A front ring keeps the glass of a dial gauge in place, and comes off every two years for resetting. Depths are from the outside of the case's back.

- Case: 98 mm outside diameter, with its rim at 43 mm. Two riveted bushes stand 0.2 mm proud of the wall.
- Openings in the case wall: at the bottom a slot for the stem, 21.6 mm wide and open at the rim. The stem's square collar fills it up to 32.5 mm forward and stands proud of the wall. Four notches for the dial run from the rim back to 34.4 mm.
- Each bush takes a radial M2 screw 37.2 mm forward, one 30° below right and one opposite. The heads are 3.8 and 4 mm wide.
- Glass: 96 mm across, its front at 42.8 mm.
- On the glass lies a soft sponge ring, 89.6 to 96 mm in diameter and 3 mm thick. It should be squeezed by roughly a third, without rattle at the screws.
- The scale must be visible out to 87 mm diameter.
- Outside limits: 110 mm in diameter, 50 mm forward.
- No gap to the case may pass a 1 mm wire.

The gauge hangs indoors. 30,000 are made yearly.

The bezel is a shallow ring drawn from 0.55 mm DC01 steel, 100 mm across and 13 mm deep. Its 98.9 mm bore slips over the case with 0.45 mm around it and clears the bushes by 0.25 mm. Pushed fully to one side, the gap is 0.9 mm, still under 1 mm. The skirt ends 33 mm forward, so it covers the dial's notches and the open part of the stem's slot, and leaves 0.5 mm to the stem's collar.

The opening is 89 mm, wide enough for the scale and 7 mm smaller than the glass. From a rounded crown the lip falls inward at 15°. Its inner edge lies about 1.7 mm above the glass, so the sponge is squeezed by about 40% there and less further out.

The sponge pushes the ring forward, and I use that to stop rattle. The 2.4 mm screw holes are centred 0.2 mm forward of the screws, so their rear edges bear on the screws once the sponge is squeezed. The crown's 1.8 mm outside radius leaves 1.25 mm inside, over twice the sheet's thickness, which draws without cracking in so shallow a ring. Powder coat covers the cut edges.

CAD program (FreeCAD, mm):

```python
"""Bezel."""

from math import cos, radians, sin
import FreeCAD as App
import Part
from FreeCAD import Vector

BEZEL_D, BEZEL_OPENING, BEZEL_T, BEZEL_R, BEZEL_SLOPE = 100, 89, 0.55, 1.8, 15
DEPTH, BEZEL_H = 46, 13
RING_BORE = 87
SEAL_ANGLE = -30
BEZEL_SCREW_Z = 37.2
BEZEL_SCREW = 2
CLEARANCE = {2: 2.4, 3: 3.4, 4: 4.3}  # ISO 273 holes; only the M2 one is used here


def polar(r, angle):
    return Vector(r * cos(radians(angle)), r * sin(radians(angle)), 0)


WALL_ANGLES = (SEAL_ANGLE, SEAL_ANGLE + 180)
BEZEL_HOLE_LEAD = (CLEARANCE[BEZEL_SCREW] - BEZEL_SCREW) / 2  # the gasket holds the holes' rear edges against the screws


def wall_holes(d, forward=0):
    z = Vector(0, 0, BEZEL_SCREW_Z + forward)
    return [
        Part.makeCylinder(d / 2, BEZEL_D - RING_BORE / 2, polar(RING_BORE / 2, angle) + z, polar(1, angle))
        for angle in WALL_ANGLES
    ]


def bezel_form(inset, skirt=BEZEL_H):
    """All that lies within the bezel's outer face, moved in by inset: a rounded crown that falls to the glass."""
    r, centre = BEZEL_R - inset, Vector(BEZEL_D / 2 - BEZEL_R, DEPTH - BEZEL_R, 0)
    start, middle, end = [centre + polar(r, a) for a in (0, (90 + BEZEL_SLOPE) / 2, 90 + BEZEL_SLOPE)]
    crown = Part.Arc(start, middle, end).toShape()
    lip = end + polar((BEZEL_D - BEZEL_OPENING) / 2, 180 + BEZEL_SLOPE)
    sides = Part.makePolygon([
        end,
        lip,
        Vector(0, lip.y, 0),
        Vector(0, DEPTH - skirt, 0),
        Vector(centre.x + r, DEPTH - skirt, 0),
        start,
    ])
    profile = Part.Face(Part.Wire([crown] + sides.Edges))
    profile.rotate(Vector(0, 0, 0), Vector(1, 0, 0), 90)
    return profile.revolve(Vector(0, 0, 0), Vector(0, 0, 1), 360)


bezel = bezel_form(0).cut(bezel_form(BEZEL_T))
bezel = bezel.cut(Part.makeCylinder(BEZEL_OPENING / 2, 2 * DEPTH))
for hole in wall_holes(CLEARANCE[BEZEL_SCREW], BEZEL_HOLE_LEAD):
    bezel = bezel.cut(hole)

result = bezel
Part.show(result)
```
